- Padding for the handle that a weak or sore hand rests on during motion therapy. Two equal pieces enclose the handle.
- The handle is a U of flat bar, 11 mm wide and 4 mm thick. Its legs' middle lines lie 56.8 mm either side of centre, and its corners have an inner radius of 10 mm.
- Datum: the middle line of the U's cross-piece. Metal struts are screwed inside the legs from 27 mm on, and must stay reachable.
- A cloth cover 0.5 mm thick goes over the padding; with it, the handle should be no more than 30 mm thick.
- The hand pushes with up to 91 N, spread over about 80 mm.
- Sweat gets through the cloth. 800 pieces a year.

The pieces are halves, split on the middle plane of the flat bar. Each has a channel 5.5 mm deep in its flat side and is glued on from its own side, so nothing has to be threaded over the U.

The round part is 26 mm across, or 27 mm with the cloth. That leaves 7.5 mm of foam over the bar's edges and 11 mm over its flats. At 91 N the pressure is about 91/(26 x 80) = 0.04 MPa. Along the legs the foam thins to about 3 mm and ends 24 mm from the datum, short of the struts.

I press each half from skinned foam, because the skin keeps sweat out of the cells. The flat side is the mould's parting, the round ends have a radius of 8.5 mm, and the tips of the legs lean 5° so that the piece lifts out. One mould makes both halves.

The model, in OpenSCAD:

```openscad
// Grip pad. One half of the foam; the two meet on the grip member's middle plane, x = 0.
//
// The grip member is the handle's U. The middle line of its cross-piece, the datum, lies at y = -13, and its legs run toward +y.

$fn = 96;
eps = 0.01;

BOW_R = 60;
BOW_T = 4;
BOW_OVER = 9;  // degrees by which the handle's legs turn in beyond the foam, to line up with the bow, the frame that carries the handle
STRUT_T = 4;
GRIP_Y = -13;
GRIP_W = 11;
GRIP_T = 4;
GRIP_BEND = 10;
GRIP_KINK_Y = 12;  // outside the pad its legs turn in, in line with those of the bow
GRIP_Z = (BOW_R - BOW_T) / cos(BOW_OVER) - GRIP_KINK_Y * tan(BOW_OVER);
GRIP_PAD_D = 27;
GRIP_PAD_COVER = 3.6;
GRIP_PAD_END = 9;
GRIP_PAD_LEG = 11;
GRIP_PAD_LEG_W = 21;
GRIP_PAD_Z = GRIP_Z + GRIP_T + GRIP_PAD_COVER;
GRIP_CLOTH_T = 0.5;
GRIP_PAD_LEAN = 5;  // the ends of the foam's legs lean for the mould

// The area within the grip member's middle line, grown by out.
module grip_loop(out) {
    bend = GRIP_BEND + GRIP_T / 2;
    z = GRIP_Z + GRIP_T / 2 - bend;
    offset(r = bend + out)
        translate([GRIP_Y + bend, -z])
            square([GRIP_KINK_Y - GRIP_Y - bend, 2 * z]);
}

// The grip member from the side, as far as the kinks in its legs.
module grip_outline() {
    intersection() {
        difference() {
            grip_loop(GRIP_T / 2);
            grip_loop(-GRIP_T / 2);
        }
        translate([GRIP_Y - GRIP_T, -GRIP_PAD_Z])
            square([GRIP_KINK_Y - GRIP_Y + GRIP_T, 2 * GRIP_PAD_Z]);
    }
}

// A cylinder on z = 0 with its top edge rounded.
module round_top(r, h, fillet) {
    rotate_extrude()
        polygon([
            [0, 0],
            [r, 0],
            for (a = [0 : 360 / $fn : 90])
                [r - fillet + fillet * cos(a), h - fillet + fillet * sin(a)],
            [0, h]
        ]);
}

// The padded grip, inset from its outside, with its legs as far as reach.
module padded_grip(inset, reach) {
    leg_t = STRUT_T + GRIP_T + GRIP_PAD_COVER - 0.1;

    for (side = [0, 1])
        mirror([0, 0, side])
            translate([0, reach, GRIP_PAD_Z - leg_t / 2 - 0.1])
                rotate([90, 0, 0])
                    hull()
                        for (x = [-1, 1], y = [-1, 1])
                            translate([x * (GRIP_PAD_LEG_W / 2 - 4), y * (leg_t / 2 - 4), 0])
                                round_top(4 - inset, reach - GRIP_Y - inset, 3.5 - inset);

    translate([0, GRIP_Y, 0])
        hull()
            for (side = [0, 1])
                mirror([0, 0, side])
                    round_top(GRIP_PAD_D / 2 - inset, GRIP_PAD_Z - inset, GRIP_PAD_END - inset);
}

// The room for one half, from the middle plane out, up to the leaning ends of the legs.
module half_space() {
    w = GRIP_PAD_D / 2 + 1;
    linear_extrude(2 * GRIP_PAD_Z + 2, center = true)
        polygon([
            [0, GRIP_Y - w],
            [w, GRIP_Y - w],
            [w, GRIP_PAD_LEG - w * tan(GRIP_PAD_LEAN)],
            [0, GRIP_PAD_LEG]
        ]);
}

intersection() {
    difference() {
        padded_grip(GRIP_CLOTH_T, GRIP_PAD_LEG + eps);
        rotate([90, 0, 90])
            linear_extrude(GRIP_W, center = true)
                grip_outline();
    }
    half_space();
}
```
